A servo motor's rotor turns on this shaft at up to 7,500 rpm. Positions are in mm from the mounting face, positive outward.

- Output: plain, 6.35 mm, out to +25. It carries 45 N sideways at +12.5, 20 N endwise and 1.0 N m, and may lie bare on a shelf for a year.
- Front bearing: 8 mm bore, inner ring 12.5 mm outside, -8.5 to -1.5, fixed both ways endwise; an 8 by 0.8 circlip is available.
- Rear bearing: 8 mm bore, -85 to -79, pushed forward with up to 49 N.
- Magnet sleeve: steel, 10 mm bore, 17.4 mm outside, -68.7 to -18.7, with a 2 mm ring of 10.1 mm bore at each end. It must carry the full torque.
- Encoder hub: 6.35 mm bore, seated at -91.0, 8.5 mm long; it turns by hand before locking.
- The rear end passes an 8.5 mm hole.
- Quantity: 1,200 a year.

Stainless 303 keeps the bare end free of rust and turns well. All seats share one axis, so I turn the shaft against a centre from each end and grind the seats between centres; both ends keep their centre holes.

Behind the 11.5 mm collar no step is in the way, so sleeve, rings and rear bearing all go on from the rear. The collar's front face stops the front bearing, and a 7.6 mm groove takes the circlip on its other side.

The sleeve grips two lands of 10.025 mm, each 11 mm long, with a 9.85 mm waist between. Only 9 mm of each land lies under the sleeve, which keeps the pressing force down. At the loosest fit, 8 µm tight, it still holds about 17 N m at a friction of 0.12, and over 6 N m if roughness takes 5 µm of that; 1.0 N m is needed.

Journals are 8.005 mm for a light press. The rear stub is 6.33 mm, so the hub turns freely, and the 7.9 mm neck ahead of it forms the hub's stop. Reliefs 0.9 mm wide let parts seat square.

At the output's root, bending is 21 MPa and torsion 20 MPa.

The part in CadQuery (millimetres):

```python
"""Shaft. z = 0 lies in the mounting face."""

import math
import cadquery as cq

BELL_THICK = 9
BODY_LENGTH = 69.5
LEAD_IN = 0.3
BODY_FRONT_X = -BELL_THICK
BODY_REAR_X = BODY_FRONT_X - BODY_LENGTH
STACK_BORE_DEEP = 60
BEARING_BORE, JOURNAL_PRESS = 8, 0.005  # journals k5
JOURNAL_D = BEARING_BORE + JOURNAL_PRESS
FRONT_BEARING_WIDE = 7
REAR_BEARING_WIDE = 6
FRONT_BEARING_AT, REAR_BEARING_AT = 0.5, 0.5  # from each bell's inner face
CLIP_GROOVE_D = 7.6
CLIP_GROOVE_WIDE = 0.9
FRONT_BEARING_X = BODY_FRONT_X + FRONT_BEARING_AT
REAR_BEARING_X = BODY_REAR_X - REAR_BEARING_AT
LAMINATIONS = 144
LAMINATION_THICK = 0.35
STACK_HALF = LAMINATIONS * LAMINATION_THICK / 2
STATOR_X = BODY_REAR_X + STACK_BORE_DEEP - STACK_HALF
MAGNET_LONG = 25
BALANCE_THICK = 2
ROTOR_HALF = MAGNET_LONG + BALANCE_THICK
SLEEVE_BORE, SLEEVE_PRESS = 10, 0.025  # H7 on s6
SHAFT_D, SHAFT_OUT, SHAFT_EDGE = 6.35, 25, 0.4
JOURNAL_END_X, COLLAR_D, WAIST_D, LAND_LONG = 1, 11.5, 9.85, 11
STUB_D, STUB_END_X, NECK_D = 6.33, -99.5, 7.9  # the neck's end is the encoder hub's shoulder
RELIEF_WIDE, RELIEF_D, STUB_RELIEF_D, CENTRE_HOLE = 0.9, 7.7, 6.1, 2
BELL_PLUG_HIGH = 2
DECK = BELL_THICK + BELL_PLUG_HIGH
DECK_X = BODY_REAR_X - DECK
HUB_AT = 1.5
HUB_X = DECK_X - HUB_AT


def tube(outside, bore, start, end):
    return cq.Workplane("XY", origin=(0, 0, start)).circle(outside / 2).circle(bore / 2).extrude(end - start)


def rims(part, diameter, z):
    """The round edges of that diameter at height z."""
    return part.edges("%CIRCLE").filter(lambda e: abs(2 * e.radius() - diameter) < 1e-3 and abs(e.Center().z - z) < 1e-3)


def shaft_steps():
    """(diameter, from, to) along the shaft, rear end first."""
    seat, rotor_rear, rotor_front = SLEEVE_BORE + SLEEVE_PRESS, STATOR_X - ROTOR_HALF, STATOR_X + ROTOR_HALF
    journal = REAR_BEARING_X - REAR_BEARING_WIDE - LEAD_IN
    return [(STUB_D, STUB_END_X, HUB_X), (NECK_D, HUB_X, journal), (JOURNAL_D, journal, REAR_BEARING_X), (WAIST_D, REAR_BEARING_X, rotor_rear),
            (seat, rotor_rear, rotor_rear + LAND_LONG), (WAIST_D, rotor_rear + LAND_LONG, rotor_front - LAND_LONG),
            (seat, rotor_front - LAND_LONG, rotor_front), (COLLAR_D, rotor_front, FRONT_BEARING_X),
            (JOURNAL_D, FRONT_BEARING_X, JOURNAL_END_X), (SHAFT_D, JOURNAL_END_X, SHAFT_OUT)]


profile = [(0, STUB_END_X)]
for diameter, start, end in shaft_steps():
    profile += [(diameter / 2, start), (diameter / 2, end)]
profile.append((0, SHAFT_OUT))

shaft = cq.Workplane("XZ").polyline(profile).close().revolve(360, (0, 0), (0, 1))
shaft = shaft.faces("<Z or >Z").edges().chamfer(SHAFT_EDGE)
shaft = rims(shaft, JOURNAL_D, JOURNAL_END_X).chamfer(LEAD_IN)
shaft = rims(shaft, NECK_D, HUB_X).chamfer(LEAD_IN / 3)

clip = FRONT_BEARING_X + FRONT_BEARING_WIDE
shaft = shaft.cut(tube(COLLAR_D, CLIP_GROOVE_D, clip, clip + CLIP_GROOVE_WIDE))
for root, start in ((RELIEF_D, FRONT_BEARING_X), (RELIEF_D, REAR_BEARING_X - RELIEF_WIDE), (STUB_RELIEF_D, HUB_X - RELIEF_WIDE)):
    shaft = shaft.cut(tube(COLLAR_D, root, start, start + RELIEF_WIDE))

centre_deep = CENTRE_HOLE / 2 / math.tan(math.radians(30))
for end, inward in ((SHAFT_OUT, -1), (STUB_END_X, 1)):
    shaft = shaft.cut(cq.Workplane(obj=cq.Solid.makeCone(CENTRE_HOLE / 2, 0, centre_deep, cq.Vector(0, 0, end), cq.Vector(0, 0, inward))))

result = shaft
```
